Air leaves the filter of a robot vacuum cleaner through a 22 mm hole in a fixed deck and enters a fan directly below it, whose inlet is also 22 mm across. The fan hangs on rubber grommets and spins at 20,000 rpm, so this part has to close the 3.6 mm gap between the fan's flat top and the deck against 1.5 kPa without passing on the hum; measured from the common axis, the deck's flat underside reaches 16 mm out at its narrowest, and the fan's top 25 mm. One goes into each of 100,000 robots a year, and it stays in place for the robot's life.

A stiff ring would bridge the rubber mounts and carry the fan's hum into the deck. Foam seals at a low force and gives way as the fan shakes.

It is 5 mm thick and squeezed by 1.4 mm, or 28 %. That leaves enough pressure when the fan settles on its mounts, and still some give. Foam takes a set over the years, so the leak should be measured on aged samples.

The hole is 22 mm, the same as the inlet, so the ring doesn't narrow the air's way. The outside is 31 mm: a band 4.5 mm wide that stays 0.5 mm inside the deck's narrowest edge. Its width is close to its height, so suction doesn't easily draw it inwards.

A plain ring is cut from sheet with a steel-rule die, and is glued to the fan before the deck comes down on it.

The part in CadQuery (millimetres):

```python
"""Fan seal."""

import cadquery as cq

seal = cq.Workplane("XY").circle(15.5).circle(11).extrude(5)

result = seal
```
